A vacuum pump's casing needs a cylindrical wall between its two end flanges, with vacuum and chlorine-bearing gas inside and air outside. The lower flange has a 233 mm bore and a flat shelf, taken as zero height, with a socket that will be cut to suit the wall. The upper flange rests 137 mm higher and reaches 3 mm down inside the wall with a spigot of 232.9 mm, whose foot has a 1.5 mm bevel for a weld from inside. Stacked rings 232 mm across stand within, and 10 mm screw heads on a 252 mm circle stand just outside the lower end. A seized rotor sends 21 kN m along the wall. Yearly need: 300.

Room is the first limit: the rings need more than 232 mm inside and the screw heads leave 242 mm outside. I make the bore 233 mm and the outside 240 mm, a 3.5 mm wall with 1 mm left to the heads. Atmospheric pressure gives only 0.1 × 118/3.5 = 3.4 MPa. The crash torque gives 21 × 10⁶/(2π × 118.25² × 3.5) = 68 MPa in shear.

It is turned from stainless 304 tube, which resists the gas while it is dry and welds to both flanges. Damp chlorine pits 304, so the casing must be flushed with dry nitrogen before air is let in. The lower inside edge has a 1.5 mm bevel, so that the weld is laid from the vacuum side and leaves no crevice there. That weld is much weaker than the wall: 1.5 mm wide, it sees about 162 MPa in a crash. It would yield, but 304 shears at roughly 300 MPa, so it should not part. The top end stays flat to seat under the flange; its weld fills the spigot's bevel, is also 1.5 mm wide and sees about 164 MPa, so the same holds there.

The part in FreeCAD (millimetres):

```python
"""Barrel."""

import FreeCAD as App
import Part
from FreeCAD import Vector

EDGE = 0.5
WELD_PREP = 1.5
Z_CASING = 216
Z_INLET = 380
INLET_T = 16
BARREL_R = 120
BARREL_BORE = 116.5
SPIGOT = 3
FOOT_T = 14
BARREL_H = Z_INLET - INLET_T - Z_CASING - FOOT_T + SPIGOT
BARREL = [(BARREL_BORE + WELD_PREP, 0), (BARREL_R, 0), (BARREL_R, BARREL_H), (BARREL_BORE, BARREL_H), (BARREL_BORE, WELD_PREP)]


def half_section(points, edge=EDGE):
    """A turned section, counter-clockwise in (r, z), with its square outer corners broken."""
    points = [Vector(r, 0, z) for r, z in points]
    outline = []
    for a, b, c in zip(points[-1:] + points, points, points[1:] + points[:1]):
        u = (b - a).normalize()
        v = (c - b).normalize()
        if edge and b.x > 0 and u.cross(v).y < -0.999:
            outline += [b - u * edge, b + v * edge]
        else:
            outline.append(b)
    return Part.Face(Part.makePolygon(outline + outline[:1]))


def turned(points, edge=EDGE):
    return half_section(points, edge).revolve(Vector(0, 0, 0), Vector(0, 0, 1), 360)


section = BARREL
edge = EDGE

result = turned(section, edge)
Part.show(result)
```
